The nameplate of an outdoor breaker belongs on the front of its tank, but the tank is sealed and its wall may not be drilled.
- Provide a flat seat for the plate, parallel to the wall. The plate measures 114 × 66 mm, is 1 mm thick and weighs about 60 g.
- It is held by four M3 × 6 screws at the corners of a rectangle, 106 mm wide and 58 mm high, centred on the plate. They are driven from the front, and nothing can be held behind the seat.
- The screws' tips must stay clear of the wall.
- Rain must not collect behind the plate.
- The wall is flat stainless steel 304, 4 mm thick, and can be welded.
- 800 are needed each year, for -40 to +40 °C outdoors.

The screws decide the height. An M3 × 6 passes 1 mm of nameplate and 1.5 mm of holder, so 3.5 mm of it sticks out behind. The holder stands 8 mm off the wall, which leaves 6.5 mm behind its face and 3 mm between tip and tank.

It is a shallow bridge of mild steel S235, cut by laser and folded at both ends. The two folded edges are tacked to the wall, so no hole opens the tank. The tacks are laid with 309L wire, since mild-steel wire would turn brittle on the stainless wall. Top and bottom stay open, and rain runs straight through.

The face is 120 × 68 mm, a little larger than the plate all round. At 1.5 mm the sheet gives an M3 thread three turns, which is enough for a plate of 60 g, and no nuts are needed behind it. The four holes are drilled and tapped after folding; then the piece is tumbled, and coated with the tank. Plugs keep the coating out of the four threads, which it would otherwise choke.

The part in build123d (millimetres):

```python
"""Plate holder. Both ends are folded down and tacked to the tank's front; the nameplate's holes are tapped M3."""

from math import atan2, cos, degrees, dist, radians, sin
from build123d import *

def polar(radius, angle, centre=(0, 0)):
    return centre[0] + radius * cos(radians(angle)), centre[1] + radius * sin(radians(angle))


def heading(a, b):
    return degrees(atan2(b[1] - a[1], b[0] - a[0]))


def corners(width, height, centre=(0, 0)):
    return [(centre[0] + i * width / 2, centre[1] + j * height / 2) for i in (-1, 1) for j in (-1, 1)]


NAMEPLATE_HOLES = (106, 58)
NAMEPLATE_SCREW = 3
HOLDER_L, HOLDER_W, HOLDER_H, HOLDER_T = 120, 68, 8, 1.5


def outline(points, plane=Plane.XY):
    """A closed sketch through (u, v) or (u, v, corner radius)."""
    flat = list(dict.fromkeys(p[:2] for p in points))
    if sum(a[0] * b[1] - a[1] * b[0] for a, b in zip(flat, flat[1:] + flat[:1])) < 0:
        flat.reverse()
    with BuildSketch() as sketch:
        Polygon(*flat, align=None)
        for radius in sorted({p[2] for p in points if len(p) > 2}):
            fillet([v for v in sketch.vertices() if any(p[2:] == (radius,) and dist(p[:2], (v.X, v.Y)) < 1e-4 for p in points)], radius)
    return plane * sketch.sketch


def folded(path, thickness, radius, plane=Plane.XY):
    """The section of a folded sheet: one face runs along the path, the metal lies to its left."""
    ways = [heading(a, b) for a, b in zip(path, path[1:])]
    near, far = [path[0]], [polar(thickness, ways[0] + 90, path[0])]
    for point, before, after in zip(path[1:], ways, ways[1:]):
        turn = (after - before + 180) % 360 - 180
        near.append((*point, radius + thickness * (turn > 0)))
        far.append((*polar(thickness / cos(radians(turn / 2)), before + turn / 2 + 90, point), radius + thickness * (turn < 0)))
    return outline([*near, path[-1], polar(thickness, ways[-1] + 90, path[-1]), *far[::-1]], plane)


with BuildPart() as holder:
    extrude(folded([(HOLDER_L / 2, 0), (HOLDER_L / 2, HOLDER_H), (-HOLDER_L / 2, HOLDER_H), (-HOLDER_L / 2, 0)], HOLDER_T, HOLDER_T, Plane.XZ),
            HOLDER_W / 2, both=True)
    with Locations(corners(*NAMEPLATE_HOLES)):
        Hole(NAMEPLATE_SCREW / 2)

result = holder.part
```
